- Outer body of a vacuum evaporation heater. It holds a ceramic stack together and reflects heat inwards.
- Datum: centre of the stack's lower face, z = 0.
- Stack: 26 mm high, with 34.2 mm rims at both ends. The end faces can be pressed anywhere between 30.5 and 33.5 mm diameter. A 33.8 mm foil tube stands between the rims.
- A 19.5 mm crucible flange sits on the top face and must stay free.
- Two 4.5 mm insulators leave on opposite sides at z = 20.
- A coil with rigid, in-line 2 mm leads, 84 mm over the tips, goes in from above first. The lower ceramic then enters from below.
- Load: 0.2 N from the lower ceramic and foils.
- About 900 °C, 1e-5 mbar. The stack grows up to 0.14 mm and must not force its holding open.
- Room: 40 mm diameter, z = −4 to 30.
- 1,000 a year.

The body must open at both ends for filling, then close without screws or cement. A laser-cut tantalum strip, 0.2 mm thick, does this. It is rolled to 34.6 mm inside, 0.2 mm a side over the rims, and spot-welded at a 4.6 mm lap.

Each end has 32 tabs, 2.3 mm wide. They reach in to 31 mm diameter and lap the rims by 1.6 mm. Folding them 11.5° past square makes the tips bear. The 0.3 mm fold radius stretches the skin by 25%, which ductile tantalum can take. Hot, the can grows about 26 × 7e-6 × 880 = 0.16 mm, more than the stack, so the tabs aren't bent open.

The 5 mm ports clear the insulators by 0.25 mm a side and are flared outwards. Rigid leads can't be threaded through closed ports, so a 0.15 mm slit runs from each port to the top edge. It frees a flap that stands open while the coil goes in.

The part in build123d (millimetres):

```python
"""Shield. Tantalum can, whose two rows of tabs clamp the top plate on the liner.
A slit frees a flap over each port; it stands open while the coil goes in.
Here z = 0 is the underside of the lower folds; the stack's lower face, the brief's datum, is at z = 0.5."""

from math import asin, cos, degrees, radians, tan
from build123d import *

SHIELD_D, SHIELD_H, SHIELD_T = 35, 27, 0.2
TABS, TAB_W, TAB_REACH, TAB_CORNER = 32, 2.3, 2, 0.5
FOLD_R = 0.3  # the lower row of tabs is like the upper one
FLARE_D, FLARE_H, FLARE_ANGLE = 10, 0.4, 30
PORT_D, SLIT_W = 5, 0.15  # diameter of the ports round the sleeves and width of the slits
LAP_AT, LAP_ANGLE, RAMP_ANGLE = 86, 15, 3  # spot-welded lap at the back
LEAD_SPAN = 84
LEAD_Z = 20.5
SHIELD_R = SHIELD_D / 2
FOLD_H = FOLD_R + SHIELD_T
FOLD_ANGLE = 90 + degrees(asin(FOLD_R / (TAB_REACH - FOLD_H)))
TAB_ANGLE = 360 / TABS
TOP_Z = SHIELD_H - FOLD_H
ON_BASE = (Align.CENTER, Align.CENTER, Align.MIN)


def folded_tab():
    """One tab of the lower row, on +x. It is folded past square, so that its tip bears on the stack."""
    with BuildPart() as tab:
        with BuildSketch(Plane.XZ):
            with BuildLine():
                fold = CenterArc((SHIELD_R - FOLD_H, FOLD_H), FOLD_R, 0, -FOLD_ANGLE)
                Line(fold @ 1, fold @ 1 + (fold % 1) * TAB_REACH)
                offset(amount=SHIELD_T, side=Side.LEFT)
            make_face()
        revolve(axis=Axis.Z)
        with BuildSketch(), Locations((SHIELD_R, 0)):
            RectangleRounded(2 * TAB_REACH, TAB_W, TAB_CORNER)
        extrude(amount=SHIELD_H, mode=Mode.INTERSECT)
    return tab.part


def port_cones(depth):
    """The cones to which the two ports are flared, so deep under their outer skin."""
    slope = tan(radians(FLARE_ANGLE))
    base = SHIELD_R + FLARE_H - (FLARE_D - PORT_D) / 2 * slope - depth / cos(radians(FLARE_ANGLE))
    with BuildPart() as cones:
        with Locations((0, 0, LEAD_Z)), PolarLocations(base, 2), Locations(Rot(Y=90)):
            Cone(FLARE_D / 2, 0, FLARE_D / 2 * slope, align=ON_BASE)
        Cylinder(SHIELD_R - SHIELD_T / 2 - depth, SHIELD_H, align=ON_BASE, mode=Mode.SUBTRACT)
    return cones.part


tab = None
flared = True

tab = tab or folded_tab()
outer_cones, inner_cones = port_cones(0), port_cones(SHIELD_T)
with BuildPart() as shield:
    with BuildSketch(Location((0, 0, FOLD_H), LAP_AT)):
        with BuildLine():
            skin = CenterArc((0, 0), SHIELD_R, LAP_ANGLE, 360 - LAP_ANGLE - RAMP_ANGLE)
            lap = CenterArc((0, 0), SHIELD_R + SHIELD_T, 0, LAP_ANGLE)
            Line(skin @ 1, lap @ 0)
            Line(lap @ 1, skin @ 0)
        make_face()
        with BuildLine():
            bore = CenterArc((0, 0), SHIELD_R - SHIELD_T, 0, 360 - RAMP_ANGLE)
            Polyline(bore @ 1, (SHIELD_R, 0), bore @ 0)
        make_face(mode=Mode.SUBTRACT)
    extrude(amount=TOP_Z - FOLD_H)
    if flared:
        add(outer_cones)
        add(inner_cones, mode=Mode.SUBTRACT)
    with PolarLocations(0, TABS), Locations(Pos(), Pos(Z=SHIELD_H) * Rot(X=180)):
        add(tab)
    with Locations((0, 0, LEAD_Z)):
        Cylinder(PORT_D / 2, LEAD_SPAN, rotation=(0, 90, 0), mode=Mode.SUBTRACT)
        with PolarLocations(SHIELD_R, 2, TAB_ANGLE / 2):
            Box(TAB_REACH, SLIT_W, SHIELD_H, align=ON_BASE, mode=Mode.SUBTRACT)

result = shield.part
```
